Design the lower half of a toy quadcopter's battery pack. A child slides it into the tail until it holds, and frees it with one hand.

Datum: the bay's end stop, on its floor; y to the tail, z up, mm. The bay is 19.8 wide and 10.1 high, and opens at y 53. Its floor, 0.7 thick, has a window 7 wide from y 38.7 to 41.9 and an open notch 11 wide from y 44.9 on. The ground is at z −9.9. The pack may stand 5 out of the bay.

Inside go a cell of 17 by 32 by 7.5, and at the nose a plug of 5.6 by 3.4, centred at z 7.3, with a flange 7.4 wide and 1.2 thick behind the wall. A lid closes the case at z 7.6; its post, at y 39.7, ends at z 3.0.

A 10 N sideways knock can pass through the pack. 200,000 a year.

The latch decides the material: it must flex at every battery change, so the case is injection moulded in polypropylene and the latch is part of it. It is a tongue 9 wide, 1.4 thick and about 15 long, lying in a slot of the floor and rooted at the back wall. The barb drops 0.8 into the bay's window, ramped in front and square behind, 0.2 short of the edge. Riding up on the way in strains the root by 1.5 × 1.4 × 0.8 / 13.1², or 1 percent; the thumb, pressing nearer the root, strains it by about 1.5. The lid's post stops the tongue after 1.4, before a strong thumb overbends it.

Three ribs on the tongue stand 1 below the bay's floor plate for the thumb. A tab hangs 7.7 under the tail for a finger, 2.2 off the ground.

The side walls are 0.7, which leaves the cell about 0.45 a side. That is thin to fill, so the first shots must prove it. A partition keeps the cell away from the latch, and two ribs back the plug's flange.

The model, in FreeCAD:

```python
"""Battery case. Closed drawer that holds the cell and its plug, with a thumb latch in its floor and a pull tab under its tail. The origin is the craft's middle, on the ground; the brief's datum lies at y -15.7, z 9.9 here."""

import math

import FreeCAD as App
import Part
from FreeCAD import Vector

BELLY_Z = 9.2
DRAFT = 1
RIB_DRAFT = 0.5
BELLY_WALL = 0.7
RIB = 0.8
PLAY = 0.1
CELL_L = 32
CELL_H = 7.5
CELL_Y = 5.5
SWELL = 0.9  # free over the cell, 12 % of its thickness
CASE_W, CASE_WALL, CASE_BACK, FLANGE_RIB, CASE_Y0, CASE_Y1 = 19.4, 0.7, 0.9, 0.9, -15.7, 40.2
CASE_Z, CASE_H = BELLY_Z + BELLY_WALL, CELL_H + SWELL + 2 * CASE_WALL
CASE_TOP = CASE_Z + CASE_H
PARTITION_Y = CELL_Y + CELL_L / 2 + 0.3
EAVE, EAVE_LAND, LEAD_IN = 1.9, 0.3, 0.4  # the lid's bevelled long edges key the pack
CASE_RIM = CASE_TOP - EAVE - EAVE_LAND
PULL_Z, PULL_T, PULL_GUSSET = 2.2, 1.1, 2.8
LATCH_W = 9
LATCH_T = 1.4
LATCH_SLOT = 1
LATCH_TIP = 24
LATCH_Y = 26
LATCH_ROOT, LATCH_Z = CASE_Y1 - CASE_BACK, CASE_Z + 0.2
LATCH_BARB_W = 5
LATCH_BARB = 0.8
PAD_Y, PAD_PITCH, PAD_RIBS, PAD_Z = 29.8, 2, 3, 8.2
POWER_PLUG = (5.6, 5.6, 3.4)
POWER_FLANGE = (7.4, 1.2)
POWER_Z = CASE_TOP - CASE_WALL - PLAY - POWER_PLUG[2] / 2


def span(x0, x1, y0, y1, z0, z1):
    """A block between its faces."""
    return Part.makeBox(x1 - x0, y1 - y0, z1 - z0, Vector(x0, y0, z0))


def profile(points, half_width):
    """A (y, z) outline, extruded to half_width at each side of the middle."""
    corners = [Vector(-half_width, y, z) for y, z in points]
    face = Part.Face(Part.makePolygon(corners + corners[:1]))
    return face.extrude(Vector(2 * half_width, 0, 0))


def rib(x0, x1, y0, y1, z0, z1, draft=RIB_DRAFT):
    """A rib or slot with its full size at z0, narrowing toward z1."""
    x0, x1 = sorted((x0, x1))
    inset = abs(z1 - z0) * math.tan(math.radians(draft))
    low, high = (0, inset) if z1 > z0 else (inset, 0)
    # A wedge narrows along its y axis, so it is drawn lying down and then stood up.
    wedge = Part.makeWedge(
        x0 + low, min(z0, z1), -y1 + low, -y1 + high, x0 + high,
        x1 - low, max(z0, z1), -y0 - low, -y0 - high, x1 - high,
    )
    return wedge.rotated(Vector(0, 0, 0), Vector(1, 0, 0), 90)


def nose_bevel(point, normal):
    """The lead-in at the pack's nose, on a long face that passes through a point of that nose."""
    block = Part.makeBox(60, 60, 10, Vector(-30, -30, 0))
    turn = App.Rotation(Vector(0, 0, 1), normal + Vector(0, -1, 0))
    block.Placement = App.Placement(point + Vector(0, LEAD_IN, 0), turn)
    return block


def plug_notch(z):
    """The plug's seat in the pack's front wall, from the seam up or down to z."""
    half = POWER_PLUG[0] / 2 + PLAY
    return rib(-half, half, CASE_Y0 - 1, CASE_Y0 + CASE_WALL + PLAY, CASE_RIM, z)


top, floor, half = CASE_RIM, CASE_Z + CASE_WALL, CASE_W / 2
case = rib(-half, half, CASE_Y0, CASE_Y1, top, PULL_Z)
# All that stays under the floor is the pull tab, with a gusset at each side.
case = case.cut(profile([
    (CASE_Y0, PULL_Z),
    (CASE_Y1 - PULL_T - 2 * PLAY, PULL_Z),
    (CASE_Y1 - PULL_GUSSET, CASE_Z),
    (CASE_Y0, CASE_Z),
], CASE_W))
case = case.cut(rib(RIB + 2 * PLAY - half, half - RIB - 2 * PLAY, PARTITION_Y, CASE_Y1 - PULL_T, PULL_Z, CASE_Z))
case = case.cut(nose_bevel(Vector(0, CASE_Y0, CASE_Z), Vector(0, 0, -1)))
for s in (1, -1):
    case = case.cut(nose_bevel(Vector(s * half, CASE_Y0, top), Vector(s, 0, 0)))
# The cell's room, and behind a partition the latch's
for y0, y1 in ((CASE_Y0 + CASE_WALL, PARTITION_Y), (PARTITION_Y + RIB, LATCH_ROOT)):
    case = case.cut(rib(CASE_WALL - half, half - CASE_WALL, y0, y1, top, floor))
# The plug lies in a notch; two ribs back its flange and stop the cell.
case = case.cut(plug_notch(POWER_Z - POWER_PLUG[2] / 2))
behind, ahead, flange = CASE_Y0 + CASE_WALL + POWER_FLANGE[1] + PLAY, CELL_Y - CELL_L / 2 - 2 * PLAY, POWER_FLANGE[0] / 2
case = case.multiFuse([rib(s * (flange - FLANGE_RIB), s * flange, behind, ahead, floor, top) for s in (1, -1)])
# Latch: a tongue from the back wall, in a window of the floor
half_window = LATCH_W / 2 + LATCH_SLOT
case = case.cut(span(-half_window, half_window, LATCH_TIP - LATCH_SLOT, LATCH_ROOT - 2 * PLAY, CASE_Z, floor))
case = case.fuse(span(-LATCH_W / 2, LATCH_W / 2, LATCH_TIP, LATCH_ROOT + PLAY, LATCH_Z, LATCH_Z + LATCH_T))
# Its barb has a ramp in front and a square catch behind; the ribs of its thumb pad stand proud of the belly.
tip = CASE_Z - LATCH_BARB
barb = profile([(LATCH_TIP, LATCH_Z), (LATCH_Y - 3 * PLAY, tip), (LATCH_Y, tip), (LATCH_Y, LATCH_Z)], LATCH_BARB_W / 2)
pad = []
for k in range(PAD_RIBS):
    y = PAD_Y + k * PAD_PITCH
    pad.append(rib(-LATCH_W / 2, LATCH_W / 2, y, y + RIB, LATCH_Z, PAD_Z, DRAFT))
case = case.multiFuse([barb] + pad)

result = case.removeSplitter()
Part.show(result)
```
